This rail forms one side of a 3.7 m length of storage lane. A shuttle runs on its ledge and pallets rest on its top. Datum: the corner between ledge and wall, x away from the lane, z up, y from mid-length.

- Ledge: top at z = 0, inner edge at x = -88. Four wheels of 2.15 kN each roll on it, centred at x = -53, 127 apart in pairs.
- Wall: guide rollers run on x = 0, at z = 18 to 42.
- Top: z = 170, carrying up to 7.4 kN of pallet. Shuttles are lowered in from above and may arrive 15 mm off the middle.
- Supports: at y = ±550 and ±1650, M8 at z = 75 and 115. Each also has a step under the ledge, which reaches to x = -79.
- End stops: M10 at y = ±1750 and ±1810, in the wall at z = 51 and in the ledge at x = -50.

Volume is 400 a year, in dry, unheated halls.

One constant section does every job, so I roll form it from 4 mm strip, punched in the flat, and galvanise it afterwards.

The ledge decides the steel. Between supports it is a cantilever: 2150 N x 49 mm to the bend. If each wheel's load spread over only its 127 mm pitch, the stress would be about 310 MPa, so I use S355. A lip turned down 32 mm along the edge spreads the load further. A load test should confirm it.

As a beam over 1100 mm the whole section is lightly stressed, about 40 MPa. Bending about the horizontal axis alone would give 17 MPa, but a Z-shaped section also bends sideways under the wheels.

Above z = 139 the wall leans out 30° and ends 18 mm further out, which guides in a shuttle that is lowered off the middle. The top then runs flat to x = 62 for the pallet and turns down 25 mm.

Rows of 8 mm holes at 50 mm pitch run along the wall and the lip.

CAD program (FreeCAD, mm):

```python
"""Rail."""

import math
import FreeCAD as App
import Part
from FreeCAD import Vector

RAIL_T = 4
RAIL_L = 3700
RAIL_H = 170
RAIL_LEDGE = 88
RAIL_TOP = 62
RAIL_LIP = 25
RAIL_FLARE, RAIL_FLARE_ANGLE = 18, 30  # the walls lean out at the top, and lead in a cart that is lowered 20 off the middle
RAIL_WALL_H = RAIL_H - RAIL_FLARE / math.tan(math.radians(RAIL_FLARE_ANGLE))
RAIL_MARK_D, RAIL_MARK_PITCH, RAIL_MARKS, WALL_MARK_Z = 8, 50, 72, 124  # a row of holes along the wall, and one along the ledge's lip
LEDGE_LIP, LIP_MARK_Z = 32, -20  # the holes keep clear of the bend
BEAM_YS = (-1650, -550, 550, 1650)
SUPPORT_SCREW_ZS = (75, 115)
STOP_Y = 1700
STOP_T = 6
STOP_H = 90
STOP_SCREW_YS = (50, 110)
STOP_SCREW_X = 50
STOP_Z = STOP_T + STOP_H / 2  # its middle, above the ledge
CLEAR = {3: 3.4, 4: 4.5, 5: 5.5, 6: 6.6, 8: 9, 10: 11, 12: 13.5}
UP = Vector(0, 0, 1)
LEFT = Vector(-1, 0, 0)


def rounded_face(points, radii):
    """Face inside a closed outline, with each corner rounded to its radius; 0 leaves it sharp."""
    corners = []
    for i, (p, r) in enumerate(zip(points, radii)):
        if r == 0:
            corners.append([p])
            continue
        u = (points[i - 1] - p).normalize()
        v = (points[(i + 1) % len(points)] - p).normalize()
        half = u.getAngle(v) / 2
        middle = (u + v).normalize() * (r / math.sin(half) - r)
        reach = r / math.tan(half)
        corners.append([p + u * reach, p + middle, p + v * reach])
    edges = []
    for i, corner in enumerate(corners):
        edges.append(Part.LineSegment(corners[i - 1][-1], corner[0]).toShape())
        if len(corner) == 3:
            edges.append(Part.Arc(*corner).toShape())
    return Part.Face(Part.Wire(edges))


def bent_section(path, t, r):
    """Sheet of thickness t that lies left of a path, bent at its corners to the inside radius r."""
    near = [Vector(x, 0, z) for x, z in path]
    ways = [(b - a).normalize() for a, b in zip(near, near[1:])]
    lefts = [Vector(-w.z, 0, w.x) * t for w in ways]
    shifts = [lefts[0], *((a + b) * (1 / (1 + a.dot(b) / t ** 2)) for a, b in zip(lefts, lefts[1:])), lefts[-1]]
    far = [p + s for p, s in zip(near, shifts)]
    near_radii, far_radii = [0], [0]
    for a, b in zip(ways, ways[1:]):
        turns_left = a.cross(b).y < 0
        near_radii.append(r + t if turns_left else r)
        far_radii.append(r if turns_left else r + t)
    near_radii.append(0)
    far_radii.append(0)
    return rounded_face(near + far[::-1], near_radii + far_radii[::-1])


RAIL_SUPPORT_HOLES = [(y, z) for y in BEAM_YS for z in SUPPORT_SCREW_ZS]
RAIL_STOP_YS = [e * (STOP_Y + y) for e in (-1, 1) for y in STOP_SCREW_YS]
RAIL_MARK_YS = [(k - (RAIL_MARKS - 1) / 2) * RAIL_MARK_PITCH for k in range(RAIL_MARKS)]
RAIL_PATH = [(RAIL_TOP, RAIL_H - RAIL_LIP), (RAIL_TOP, RAIL_H), (RAIL_FLARE, RAIL_H), (0, RAIL_WALL_H), (0, 0), (-RAIL_LEDGE, 0), (-RAIL_LEDGE, -LEDGE_LIP)]
RAIL_HOLES = [(CLEAR[8], LEFT, [(0, y, z) for y, z in RAIL_SUPPORT_HOLES]), (CLEAR[10], LEFT, [(0, y, STOP_Z) for y in RAIL_STOP_YS]),
              (RAIL_MARK_D, LEFT, [(0, y, WALL_MARK_Z) for y in RAIL_MARK_YS]), (CLEAR[10], UP, [(-STOP_SCREW_X, y, 0) for y in RAIL_STOP_YS]),
              (RAIL_MARK_D, LEFT, [(-RAIL_LEDGE, y, LIP_MARK_Z) for y in RAIL_MARK_YS])]


def make_rail():
    """The origin is the corner between the ledge and the wall; the lane lies toward -x."""
    section = bent_section(RAIL_PATH, RAIL_T, RAIL_T)
    rail = section.translated(Vector(0, -RAIL_L / 2, 0)).extrude(Vector(0, RAIL_L, 0))
    holes = [Part.makeCylinder(d / 2, 3 * RAIL_T, Vector(*place) + way * RAIL_T, way * -1)
             for d, way, places in RAIL_HOLES for place in places]
    return rail.cut(holes)


result = make_rail()
Part.show(result)
```
